Bare wire feet would scratch a polished table, so each foot of this small dancing toy gets a soft cover. The foot is 1.2 mm spring wire with a chamfered end: a straight leg, a 90° bend of 2.6 mm radius on the wire's middle line, then a 3.8 mm straight toe that points down at about 30° from upright. The cover must stay on while the foot skips many times a second, with up to 0.3 N on it, and it is fitted by hand without glue. Four go on each toy, which makes 200,000 a year.

At 200,000 a year a moulded TPE part suits, and its softness solves two problems: it grips the wire by stretch, and it takes its bend from the toe. I therefore mould it straight, on a straight core pin that pulls out; a bent bore would trap the pin.

The bore is 1.0 mm on 1.2 mm wire, a stretch of 20%, which holds without glue. Its mouth opens to 2.0 mm over 0.8 mm, to find the wire's end. The boot covers the toe, the bend and 4.2 mm of the leg above, so the bend itself also resists its coming off.

Outside it is 3.9 mm, which leaves a wall of 1.45 mm round the bore. The closed end is a half ball of the same diameter, so the foot meets the table in the same way when the toy tilts. The edge at the mouth is rounded by 0.4 mm.

The part in FreeCAD (millimetres):

```python
"""Boot."""

from math import radians, sin, cos
import FreeCAD as App
import Part
from FreeCAD import Vector

BOOT_TIGHT = 0.2
WIRE = 1.2
KNEE_ANGLE, KNEE_R, TOE_L = 90, 2.6, 3.8
BOOT_D, BOOT_SHANK, BOOT_MOUTH, BOOT_MOUTH_L, BOOT_EDGE = 3.9, 4.2, 2.0, 0.8, 0.4

START = Vector(-BOOT_SHANK, 0, 0)
X, Z = Vector(1, 0, 0), Vector(0, 0, 1)


def developed(moves):
    """The length of a middle line. moves: a straight length, or (degrees, radius) for a bend."""
    return sum(radians(abs(m[0])) * m[1] if isinstance(m, tuple) else m for m in moves)


def boot_line(fitted):
    """The boot is moulded straight, and takes its bend from the toe that it is pushed over."""
    if not fitted:
        length = developed([BOOT_SHANK, (KNEE_ANGLE, KNEE_R), TOE_L])
        return START + X * length, X
    a = radians(KNEE_ANGLE)
    heading = Vector(cos(a), sin(a), 0)
    knee_end = Vector(KNEE_R * sin(a), KNEE_R * (1 - cos(a)), 0)
    return knee_end + heading * TOE_L, heading


def boot_run(radius, fitted):
    """A round bar along the middle line."""
    end, heading = boot_line(fitted)
    if not fitted:
        return Part.makeCylinder(radius, (end - START).Length, START, X)
    shank = Part.makeCylinder(radius, BOOT_SHANK, START, X)
    section = Part.Face(Part.Wire(Part.makeCircle(radius, Vector(0, 0, 0), X)))
    knee = section.revolve(Vector(0, KNEE_R, 0), Z, KNEE_ANGLE)
    toe = Part.makeCylinder(radius, TOE_L, end - heading * TOE_L, heading)
    return shank.multiFuse([knee, toe]).removeSplitter()


def boot_body(fitted):
    end, heading = boot_line(fitted)
    dome = Part.makeSphere(BOOT_D / 2, end, heading, 0, 90, 360)
    body = boot_run(BOOT_D / 2, fitted).fuse(dome).removeSplitter()
    rim = [e for e in body.Edges if abs(e.CenterOfMass.x + BOOT_SHANK) < 1e-4]
    return body.makeFillet(BOOT_EDGE, rim)


def boot_bore(fitted):
    bore = boot_run((WIRE - BOOT_TIGHT) / 2, fitted)  # stretches over the wire
    mouth = Part.makeCone(BOOT_MOUTH / 2, (WIRE - BOOT_TIGHT) / 2, BOOT_MOUTH_L, START, X)
    return bore.fuse(mouth).removeSplitter()


fitted = True

boot = boot_body(fitted).cut(boot_bore(fitted)).removeSplitter()

result = boot
Part.show(result)
```
